Four pillars hold the two decks of a small quadcopter 26 mm apart round its camera, at 11.5 mm to either side of the centre line. The lower deck is 2 mm thick and the upper one 1.5 mm, both have 2.2 mm holes for the frame's M2 × 6 cap screws, and a camera 19 mm wide must swing between the front pair. A battery on the upper deck can put up to 9 N on one pillar, weight counts, and 20,000 pillars are needed a year.

The camera sets the diameter. Pillars 23 mm apart and 3.6 mm thick leave 19.4 mm between them, so the camera passes with 0.2 mm a side; at 4 mm it would touch. Outside an M2 thread that still leaves a wall of 0.8 mm. The load hardly matters: 9 N on the chamfered end's 3.5 mm² is 2.6 MPa.

I turn them from aluminium 6061-T6, which is light and taps well, and anodise them. The length is the 26 mm between the decks.

The screws enter 4 mm through the lower deck and 4.5 mm through the upper. Each end is tapped 5.6 mm deep in a hole drilled to 7 mm, so a screw clamps its deck before it runs out of thread. The middle stays solid. Ends and thread mouths are chamfered 0.2 mm.

The model, in CadQuery:

```python
"""Long standoff."""

from math import radians, tan
import cadquery as cq

ARM_T = 4
DECK_T = 2
M2 = 2
M2_TAP_DRILL = 1.6
EDGE_BREAK = 0.2
STANDOFF_D = 3.6  # a 19 mm camera tilts between the nose pair
SHORT_STANDOFF_L = 20
LONG_STANDOFF_L = SHORT_STANDOFF_L + DECK_T + ARM_T
STANDOFF_THREAD_L, STANDOFF_DRILL_L = 5.6, 7
DRILL_POINT = 118


def tapped_hole():
    """A blind M2 hole that runs up along Z from the origin."""
    point = M2_TAP_DRILL / 2 / tan(radians(DRILL_POINT / 2))
    return (
        cq.Workplane("XZ")
        .polyline([
            (0, 0),
            (M2 / 2 + EDGE_BREAK, 0),
            (M2 / 2, EDGE_BREAK),
            (M2 / 2, STANDOFF_THREAD_L),
            (M2_TAP_DRILL / 2, STANDOFF_THREAD_L),
            (M2_TAP_DRILL / 2, STANDOFF_DRILL_L),
            (0, STANDOFF_DRILL_L + point),
        ])
        .close()
        .revolve(360, (0, 0, 0), (0, 1, 0))
    )


length = LONG_STANDOFF_L

pillar = (
    cq.Workplane("XY")
    .circle(STANDOFF_D / 2)
    .extrude(length)
    .edges("%CIRCLE")
    .chamfer(EDGE_BREAK)
    .cut(tapped_hole())
    .cut(tapped_hole().mirror("XY").translate((0, 0, length)))
)

result = pillar
```
